The welded head of a duct washing robot is built round this hollow body, 100 a year, sprayed with hot water and grease. It lies along the jet in a saddle of 61 mm bore, 44 mm long at its bottom; from the point above the saddle's middle, two M4 screws come up from below at 9 mm to front and rear, 3 mm end plates are welded on at 33 mm ahead and 44 mm behind, and they carry the lance 16.5 mm above the body's axis, where the jet pushes back with 67 N. Lamp tubes 33 mm thick, each with a flat 0.6 mm deep, are welded along both sides with their axes 46 mm out, and plugs of 5.5 x 4.5 mm must pass into the left one 26 mm behind and the right one 22 mm ahead; the cable comes in through an M8 x 1 gland 35 mm behind, 55° from straight down towards the left.

The saddle asks for a round outside of 61 mm, and the rest is holes, so I make it from a 77 mm length of stainless hollow bar. Tube is stocked at 60.3 mm and would lie loose in the saddle, so 63 mm bar is turned to 61 mm and bored to 53 mm. Grade 304 welds to the ends and lamp tubes, and stands up to hot grease.

The wall is 4 mm thick because threads go straight into it: the M4 screws get about five turns without nuts inside. The jet pries on the saddle with about 3 N m, which asks less than 100 N of either screw.

Two round tubes would touch only along a line. A flat 0.4 mm deep on each side gives the lamp tubes a seat about 10 mm wide, and puts their axes 46 mm out.

Slots of 12 x 6 mm through these flats let the plugs pass into the lamp tubes. For the gland, a 13 mm spot is faced 0.8 mm deep, so its sealing ring lies on a flat. That seat is cut after welding, when the head no longer warps.

The part in CadQuery (millimetres):

```python
"""Drum. The origin is the middle of its rear end, 44 behind the point that the brief measures from; z points ahead, x down and y to the left."""

import math
import cadquery as cq

GLAND_M = 8
BARREL_SCREW_X = 9
DRUM_D = 61
DRUM_WALL = 4
DRUM_REAR = -47
DRUM_FRONT = 36
DRUM_END_T = 3
DRUM_X, DRUM_L = DRUM_REAR + DRUM_END_T, DRUM_FRONT - DRUM_REAR - 2 * DRUM_END_T
DRUM_GLAND_X, DRUM_GLAND_ANGLE, DRUM_FLAT, GLAND_SPOT_D, GLAND_SPOT = -35, 55, 0.4, 13, 0.8  # the gland points out to the left, under the lamp
LAMP_SLOT, LAMP_SLOT_X = (12, 6), {1: -26, -1: 22}  # a plug passes it from the drum into each lamp tube
SIDES = (1, -1)  # left, right


def polar(radius, degrees):
    return radius * math.cos(math.radians(degrees)), radius * math.sin(math.radians(degrees))


def lamp_slot(radius, z, side):
    """It passes the left (1) or right (-1) wall of a tube."""
    return (
        cq.Workplane("XZ", origin=(0, side * radius, z))
        .slot2D(*LAMP_SLOT, 90)
        .extrude(side * radius / 2)
    )


r = DRUM_D / 2
drum = (
    cq.Workplane("XY")
    .circle(r)
    .circle(r - DRUM_WALL)
    .extrude(DRUM_L)
    .intersect(
        cq.Workplane("XY").box(DRUM_D + 1, DRUM_D - 2 * DRUM_FLAT, DRUM_L, centered=(True, True, False))
    )  # seats for the lamp tubes
)
for side in SIDES:
    drum = drum.cut(lamp_slot(r, LAMP_SLOT_X[side] - DRUM_X, side))

drum = (
    drum.copyWorkplane(cq.Workplane("YZ", origin=(r, 0, 0)))
    .pushPoints([(0, side * BARREL_SCREW_X - DRUM_X) for side in SIDES])
    .hole(4, r)
)

gland = cq.Plane(
    origin=(*polar(r, DRUM_GLAND_ANGLE), DRUM_GLAND_X - DRUM_X),
    xDir=(0, 0, 1),
    normal=(*polar(1, DRUM_GLAND_ANGLE), 0),
)
drum = (
    drum.copyWorkplane(cq.Workplane(gland))
    .pushPoints([(0, 0)])
    .cboreHole(GLAND_M, GLAND_SPOT_D, GLAND_SPOT, r)
)

result = drum
```
